Two of these carry a drone's wing on its fuselage, one at each side. Datum: y forward and z up in the wing's section.

- Main spar: carbon tube, 25 mm, centred at y = 50, z = 6. Bonded.
- Rear spar: carbon tube, 12 mm, centred at y = -42, z = 4. Bonded.
- Fuselage deck: flat, at z = -14.
- Bolts: M5, from above, at y = 95 and y = -65.
- Worst load: about 270 N of pull at the front bolt, when the aircraft turns or meets a gust at 3.8 times its weight.
- The spars must keep their height and angle to the deck without adjustment.
- 200 a year.

Two bores and a flat base in fixed relation set the wing's angle, so one plate should hold them all. I laser-cut the profile from 10 mm 6061 aluminium, stand it on edge, and drill the two bolt holes down through its ears.

Each spar sits in an eye with a wall of about 4 mm, bored 0.2 mm over the tube for glue. Solid metal runs from the eyes to the deck.

The front ear decides the thickness. Its bolt is 28.5 mm from the eye's block, so 270 N gives 7.7 N m. At 10 x 6.5 mm that is 7,700/70 = 110 MPa, well under the alloy's yield of about 275. Between the eyes the base is thinned to 4 mm. The bolt holes are 5.5 mm, which leaves some play for two feet on one deck.

CAD program (CadQuery, mm):

```python
"""Wing foot, drawn lying flat: x runs forward and y up, which are y and z in the brief."""

import cadquery as cq

GLUE = 0.1
SPAR = (50, 6)
SPAR_D = 25
REAR_SPAR, REAR_SPAR_D = (-42, 4), 12
FOOT_THICK = 10
FOOT_EAR = 6.5
FOOT_WALL = 4
WING_BOLTS = (95, -65)
WING_BOLT_HOLE = 5.5
DECK_TOP = -14


def wing_foot_blank():
    foot = (
        cq.Workplane("XY")
        .box(WING_BOLTS[0] - WING_BOLTS[1] + 14, FOOT_EAR, FOOT_THICK)
        .translate((sum(WING_BOLTS) / 2, DECK_TOP + FOOT_EAR / 2, 0))
    )
    window = (
        cq.Workplane("XY")
        .box(SPAR[0] - REAR_SPAR[0], 10, FOOT_THICK)
        .translate(((SPAR[0] + REAR_SPAR[0]) / 2, DECK_TOP + FOOT_WALL + 5, 0))
    )
    foot = foot.cut(window)
    for (y, z), d in ((SPAR, SPAR_D), (REAR_SPAR, REAR_SPAR_D)):
        ring = cq.Workplane("XY").center(y, z).circle(d / 2 + FOOT_WALL).extrude(FOOT_THICK / 2, both=True)
        post = (
            cq.Workplane("XY")
            .box(d + 2 * FOOT_WALL, z - DECK_TOP, FOOT_THICK)
            .translate((y, (z + DECK_TOP) / 2, 0))
        )
        bore = cq.Workplane("XY").center(y, z).circle(d / 2 + GLUE).extrude(FOOT_THICK, both=True)
        foot = foot.union(ring.union(post)).cut(bore)
    return (
        foot.edges("|Z")
        .filter(lambda e: DECK_TOP + 1 < e.Center().y < DECK_TOP + FOOT_EAR + 1)
        .fillet(3)
    )


bolt_holes = (
    cq.Workplane("XZ", origin=(0, DECK_TOP, 0))
    .pushPoints([(y, 0) for y in WING_BOLTS])
    .circle(WING_BOLT_HOLE / 2)
    .extrude(-FOOT_EAR)
)

result = wing_foot_blank().cut(bolt_holes)
```
